The flanks of a drone's battery box keep grass and stray objects off the packs while letting cooling air in; the box's back is largely open, so air can leave there. Each flank stands between a floor and a frame plate 90 mm apart, which have slots of 24.2 x 2.2 mm centred 72 mm fore and aft of the middle, and between two end walls whose inner faces are 206 mm apart. Posts at the corners carry the weight, and the packs stay 10 mm clear, so there is hardly any load; 600 are needed a year, and each gram costs flying time.

With no load to speak of, the wall can be as thin as the slots allow: 2 mm G10, routed from sheet. It is 205.6 mm long, which leaves 0.2 mm at each end wall, so the four walls drop in without fitting.

Two tabs, 20 mm long, reach 2 mm into each plate. Their roots have a 1 mm radius, which the cutter leaves anyway, and the slots are long enough to take it. Closing the box traps the wall, so it needs no screws.

Air enters by two slots of 56 x 3 mm, low down, 14 mm above the floor. They are long for area and narrow to hold back stalks. The piece is the same from either face and end for end, so one drawing serves both sides of the box.

The model, in CadQuery:

```python
"""Box side, drawn lying flat: x runs fore and aft from the middle, and y runs up from the top of the floor."""

import cadquery as cq

LOWER_Z = 507
SHEET_T = 2
TAB_L = 20
TAB_ROOT_R = 1
BOX_L = 210
BOX_POST_L = 90
BOX_Z = LOWER_Z - BOX_POST_L  # the top of its floor
BOX_SIDE_TAB_AT = 72
BOX_VENT_Z, BOX_VENT, BOX_VENT_Y = 431, (56, 3), 34
length = BOX_L - 2 * SHEET_T - 0.4
height = BOX_POST_L
tab_at = BOX_SIDE_TAB_AT
windows = [(side * BOX_VENT_Y, BOX_VENT_Z - BOX_Z) for side in (1, -1)]
window = BOX_VENT

tabs = (
    cq.Workplane("XY", origin=(0, height / 2, 0))
    .rarray(2 * tab_at, 1, 2, 1)
    .rect(TAB_L, height + 2 * SHEET_T)
    .extrude(SHEET_T / 2, both=True)
)
vents = cq.Workplane("XY").pushPoints(windows).slot2D(*window).extrude(SHEET_T / 2, both=True)

wall = (
    cq.Workplane("XY", origin=(0, height / 2, 0))
    .box(length, height, SHEET_T)
    .union(tabs)
    .edges("|Z")
    .filter(lambda e: abs(e.Center().x) < length / 2 - 0.1 and -0.1 < e.Center().y < height + 0.1)
    .fillet(TAB_ROOT_R)
    .cut(vents)
)

result = wall
```
